Below the deck, a wafer robot's frame is closed by two identical half covers. They keep fingers off the drives and stiffen the frame. Design one half. Heights are from the frame's underside.
- It lies on a bottom plate (height 0 to 14) and a flange's spigot (362 to 376), both 199.2 mm across. Both have M2.5 threads every 30°, at heights 7 and 369. The flange overhangs at 376.
- The halves meet midway between two threads.
- A key in the bottom plate, 6 mm wide and 4.5 high from the underside, stands out to 103 mm radius. Seen from outside, it is 30° from the half's right-hand seam.
- The closed frame must pass a 215.9 mm hole.
- A stalled arm twists the frame with 34 N m.
- An exhaust draws air inwards, so narrow gaps do no harm.
- The outside is wiped with alcohol, and a cover comes off once a year.
- 600 halves a year.

A half shell of constant section is a job for sheet. I laser a blank of 5052-H32, roll it, and only then drill and countersink it in a jig, so that rolling can't distort the holes.

The outside has to wipe clean, so the screw heads lie flush. An M2.5 head is 1.55 mm high: it would reach through 1.5 mm sheet, and its countersink, 1.35 mm deep where it meets the 2.9 mm hole, would leave an edge of only 0.15 mm. 2 mm sheet holds the head and leaves 0.65 mm. The can is then 203.2 mm across and passes the deck's hole with 6.3 mm to spare on each side, 4.9 at the keys.

Twelve screws per half, six along each rim, tie it to the frame. If the covers took the whole twist, each of the twelve screws round one rim would carry 34 / (0.1016 x 12) = 28 N along the rim. The seams are open, so the screws must also keep each half from leaning over: the forces along its two rims add up to 108 N each, 362 mm apart, which makes 39 N m. That puts about 62 N lengthwise on the screws next to a seam. They carry 68 N in all, only 20 MPa in an M2.5 thread.

The shell ends 0.3 mm short at top and bottom, and 0.8 mm stays open at each seam, so the halves never fight each other. A notch 6.4 mm wide fits over the key. Brushing breaks the cut edges by 0.2 mm before black anodising.

The model, in build123d:

```python
"""Can cover. Half of the can, from a seam at +x round to one at -x."""

from build123d import *

STANDING = (Align.CENTER, Align.CENTER, Align.MIN)
HANGING = (Align.CENTER, Align.CENTER, Align.MAX)


def from_outside(r, z, angles):
    return [Rot(0, 0, a) * Pos(r, 0, z) * Rot(0, 90, 0) for a in angles]


UNC4 = 2.845
CLEAR = {2: 2.4, 2.5: 2.9, UNC4: 3.2, 3: 3.4, 4: 4.5, 5: 5.5, 6: 6.6}
FLAT_HEAD = 2.24  # head of an ISO 10642 screw, in thread diameters
CAN_D, CAN_TOP = 203.2, 376
COVER_T, COVER_GAP, SEAM_GAP, SEAM_ANGLE = 2, 0.3, 0.8, -45
COVER_EDGE = 0.2  # the brush breaks the cut edges
CORE_D = CAN_D - 2 * COVER_T
COVER_SCREW_STEP = 30
BASE_T = SPIGOT_H = 14
COVER_ROWS_Z = (BASE_T / 2, CAN_TOP - SPIGOT_H / 2)
KEY_ANGLES = (-75, 105)
KEY_W = 6
KEY_H = 4.5
COVER_HOLE_ANGLES = list(range(COVER_SCREW_STEP // 2, 180, COVER_SCREW_STEP))  # from a seam
NOTCH_ANGLE, NOTCH_W, NOTCH_TOP = KEY_ANGLES[1] - SEAM_ANGLE, KEY_W + 0.4, KEY_H + 0.2


def drill(places, d, depth):
    with Locations(*places):
        Cylinder(d / 2, depth, align=HANGING, mode=Mode.SUBTRACT)


def countersink(places, m, depth):
    """For an ISO 10642 head, flush."""
    drill(places, CLEAR[m], depth)
    with Locations(*[p * Pos(0, 0, 0.1) for p in places]):
        Cone(m / 2, FLAT_HEAD * m / 2 + 0.1, 0.62 * m + 0.1, align=HANGING, mode=Mode.SUBTRACT)


with BuildPart() as cover:
    with BuildSketch(Plane.XY.offset(COVER_GAP)):
        Circle(CAN_D / 2)
        Circle(CORE_D / 2, mode=Mode.SUBTRACT)
        with Locations((0, SEAM_GAP / 2)):
            Rectangle(2 * CAN_D, CAN_D, align=(Align.CENTER, Align.MAX), mode=Mode.SUBTRACT)
    extrude(amount=CAN_TOP - 2 * COVER_GAP)
    with Locations(Rot(0, 0, NOTCH_ANGLE) * Pos(CAN_D / 2, 0)):
        Box(4 * COVER_T, NOTCH_W, NOTCH_TOP, align=STANDING, mode=Mode.SUBTRACT)
    chamfer(cover.faces().filter_by(GeomType.CYLINDER).edges(), COVER_EDGE)
    countersink([p for z in COVER_ROWS_Z for p in from_outside(CAN_D / 2, z, COVER_HOLE_ANGLES)], 2.5, 2 * COVER_T)

result = cover.part
```
